A round floor robot needs a visible cover over the flat roof of its shell, 60,000 a year. Positions are from the robot's vertical axis, X forward, heights from the floor. The roof is at 81 mm. It has five bores of 5 mm at a radius of 142 mm, the first straight ahead and the rest 72° apart. Their floors are at 76 mm, 2 mm thick, and let 2.2 × 6.5 mm screws in from below. Two open slots for the bumper's tabs, 14 mm wide and centred 73 mm to either side, run from X 100 to the roof's front edge. A lidar collar 78 mm across stands at X 26. Two buttons, 15 mm wide, rise to 83.3 mm: one 30 mm long at X 99, one round at X 127.5. Ahead, a moving bumper's lip comes as near as 147 mm to the axis at roof height. The cover sees only hands and cleaning cloths, and the roof backs it except over the slots; no fastener may show.

The roof carries any push except over its two slots, where the cover bridges 14 mm. A thumb's 50 N in the middle of a strip 14 mm wide bends it with 50 × 14 / 4 = 175 N mm; over a section modulus of 14 × 2² / 6 = 9.3 mm³ that is 19 MPa, about half of what ABS bears. So this cover can be a plain 2 mm sheet of ABS, injection moulded for a clean visible face. Its radius is 146 mm, which leaves 1 mm to the bumper's lip when that is pushed right in. The upper edge is bevelled.

Five posts of 4.5 mm reach down into the shell's bores, with about 0.2 mm of room all round, and stand on their floors at 76 mm. Each has a 1.7 mm pilot hole, 5.2 mm deep. The screw passes 2 mm of floor and bites 4.5 mm into the post, and 1.8 mm of plastic stays above the hole, so nothing breaks through the face.

The opening for the collar is 79 mm across, 0.5 mm clear all round. The buttons get 0.25 mm, enough to move freely without a wide gap.

The part in build123d (millimetres):

```python
"""Top plate."""

import math
from build123d import *

DRAFT = 0.6  # degrees, on the posts; the rim and the openings are straight


def polar(r, angle, centre=(0, 0)):
    return centre[0] + r * math.cos(math.radians(angle)), centre[1] + r * math.sin(math.radians(angle))


SMALL_PILOT = 1.7
SMALL_BOSS = 4.6
TOP_Z = 81
PLATE_R, PLATE_Z = 146, 83
PLATE_SCREWS, PLATE_BOSS_Z = [polar(142, 72 * k) for k in range(5)], 76
POWER_X, POWER_L, HOME_X, BUTTON_W = 99, 30, 127.5, 15
LIDAR_AT = (26, 0)
COLLAR_R = 39


def poly(*points):
    """An outline through points; a third number rounds that corner."""
    edges, ends = [], []
    for k, p in enumerate(points):
        here = Vector(*p[:2])
        if len(p) == 2:
            ends.append((here, None, here))
            continue
        a, b = ((Vector(*q[:2]) - here).normalized() for q in (points[k - 1], points[(k + 1) % len(points)]))
        half = math.radians(a.get_angle(b)) / 2
        reach = p[2] / math.tan(half)
        ends.append((here + a * reach, here + (a + b).normalized() * p[2] * (1 / math.sin(half) - 1), here + b * reach))
    for k, (start, middle, end) in enumerate(ends):
        if middle:
            edges.append(Edge.make_three_point_arc(start, middle, end))
        if (end - ends[(k + 1) % len(ends)][0]).length > 1e-6:
            edges.append(Edge.make_line(end, ends[(k + 1) % len(ends)][0]))
    face = Face(Wire(edges))
    return face if face.normal_at().Z > 0 else -face


def disc(r, at=(0, 0)):
    return Face(Wire.make_circle(r, Plane(origin=at, z_dir=(0, 0, 1))))


def lobe(a, ra, b, rb):
    """The outline round two circles."""
    way = math.degrees(math.atan2(b[1] - a[1], b[0] - a[0]))
    spread = math.degrees(math.acos((ra - rb) / math.dist(a, b)))
    a1, a2, b1, b2 = (polar(r, way + s * spread, c) for c, r in ((a, ra), (b, rb)) for s in (1, -1))
    return Face(Wire([Edge.make_three_point_arc(a1, polar(ra, way + 180, a), a2), Edge.make_line(a2, b2),
                      Edge.make_three_point_arc(b2, polar(rb, way, b), b1), Edge.make_line(b1, a1)]))


def prism(outline, z0, z1, draft=DRAFT, on=Plane.XY):
    """An outline at z0, extruded to z1. It narrows on its way by the draft, or widens if that is negative."""
    solid = Solid.extrude(outline.face().moved(Pos(0, 0, z0)), (0, 0, z1 - z0))
    if draft:
        walls = [f for f in solid.faces() if abs(f.normal_at().Z) < 0.5]
        solid = solid.draft(walls, Plane(origin=(0, 0, z0), z_dir=(0, 0, z1 - z0)), draft)
    return on.location * solid


def turned(*profile, at=(0, 0), on=Plane.XY):
    """A profile of (radius, height) revolved about Z."""
    return on.location * Pos(*at) * Solid.revolve(Plane.XZ.location * poly(*profile), 360, Axis.Z)


def posts(points, d, root, tip, draft=DRAFT, on=Plane.XY):
    """Round posts, or holes to cut, of diameter d at the tip."""
    foot = d / 2 + abs(tip - root) * math.tan(math.radians(draft))
    return [turned((0, root), (foot, root), (d / 2, tip), (0, tip), at=p, on=on) for p in points]


def holes(points, d, mouth, floor, lead=0.3, on=Plane.XY):
    """Straight holes to cut, with a lead-in at the mouth."""
    step = math.copysign(lead, floor - mouth)
    entry = [(d / 2 + lead, mouth), (d / 2, mouth + step)] if lead else [(d / 2, mouth)]
    return [turned((0, mouth), *entry, (d / 2, floor), (0, floor), at=p, on=on) for p in points]


def join(*solids):
    add(list(solids))


def cut(*solids):
    add(list(solids), mode=Mode.SUBTRACT)


def button_outline(length, grow=0, at=(0, 0)):
    r, half = BUTTON_W / 2 + grow, (length - BUTTON_W) / 2
    return lobe((at[0] - half, at[1]), r, (at[0] + half, at[1]), r) if half else disc(r, at)


with BuildPart() as plate:
    join(turned((0, TOP_Z), (PLATE_R, TOP_Z), (PLATE_R, PLATE_Z - 0.6), (PLATE_R - 0.8, PLATE_Z), (0, PLATE_Z)))
    join(*posts(PLATE_SCREWS, SMALL_BOSS - 0.1, TOP_Z + 1, PLATE_BOSS_Z))
    cut(*holes(PLATE_SCREWS, SMALL_PILOT, PLATE_BOSS_Z, PLATE_BOSS_Z + 5.2))
    cut(prism(disc(COLLAR_R + 0.5, LIDAR_AT), TOP_Z, PLATE_Z, 0), prism(button_outline(POWER_L, 0.25, (POWER_X, 0)), TOP_Z, PLATE_Z, 0),
        prism(button_outline(BUTTON_W, 0.25, (HOME_X, 0)), TOP_Z, PLATE_Z, 0))

result = plate.part
```
